A boat's foredeck needs support on its centreline between two bulkheads that already stand in the hull. The clear distance is 1,110 mm, measured from the end of the forward bulkhead's bonding flange to the face of the after one. The deck's flat underside rises aft at 12.6 degrees. The support comes down with the deck, which may land 5 mm out of place, so it must drop between the bulkheads without touching; afterwards only its after end can be reached, through a hatch. A 100 kg person may stand at mid-span. The space below is damp, salty and otherwise empty. We need 12 a year.

The piece must be stiff under one person and must drop into a gap that nobody can see. A plain web on edge can do both. I rout it from 10 mm phenolic laminate, which doesn't corrode and bonds well to the deck. A laser would char the edge that is bonded.

It is 1,098 mm long, which leaves 6 mm of play at the forward flange, where the deck bears on the bulkhead, and 6 mm for adhesive at the after one. With only 4 mm of play, a deck that lands 5 mm too far forward would bring the girder down 1 mm onto the flange; with 6 mm it clears the flange by 1 mm. Top and bottom edges both follow the deck's 12.6 degrees, and the ends are upright, to match the bulkheads.

The depth is 120 mm. As a bare beam it sees 981 × 1.1 / 4 = 270 N m, or 11 MPa, and sags about 2 mm if the laminate has a modulus of 10 GPa. At half the depth it would sag eight times as far. The web has no holes, as nothing has to pass it.

The model, in CadQuery:

```python
"""Bow girder, drawn on its side: x runs aft from its forward end, y is the height in the boat, and z is its thickness."""

import cadquery as cq
from math import atan2, cos, degrees, radians, tan

DECK_WALL = 8
PANEL = 10
JOINT_Z = 1200
BOW_Y = 4000
DECK_Z = 2280
NOSE_Z, NOSE_RAKE = 1400, 20
COLLISION_Y = 780
BOW_BULKHEAD_Y = 1950
BOND_FLANGE = 50
GIRDER_DEPTH = 120
GIRDER_GAP = 6  # play at each end, as the deck may land 5 mm out of place


def slope(angle):
    return tan(radians(angle))


FOREDECK_RISE = degrees(atan2(DECK_Z - NOSE_Z, BOW_Y - (NOSE_Z - JOINT_Z) * slope(NOSE_RAKE)))


def deck_underside(y):
    return min(DECK_Z - DECK_WALL, DECK_Z - DECK_WALL / cos(radians(FOREDECK_RISE)) - (BOW_Y - y) * slope(FOREDECK_RISE))


def make_girder(y0, y1):
    """A web under the deck, from y0 to y1, both measured aft from the boat's nose."""
    knee = BOW_Y + DECK_WALL * slope(FOREDECK_RISE / 2)
    edge = [(y - y0, deck_underside(y)) for y in (y0, *([knee] if y1 > knee else []), y1)]
    corners = [*((u, z - GIRDER_DEPTH) for u, z in edge), *edge[::-1]]
    return cq.Workplane("XY").polyline(corners).close().extrude(PANEL)


BOW_GIRDER_YS = (COLLISION_Y + PANEL + BOND_FLANGE + GIRDER_GAP, BOW_BULKHEAD_Y - GIRDER_GAP)

result = make_girder(*BOW_GIRDER_YS)
```
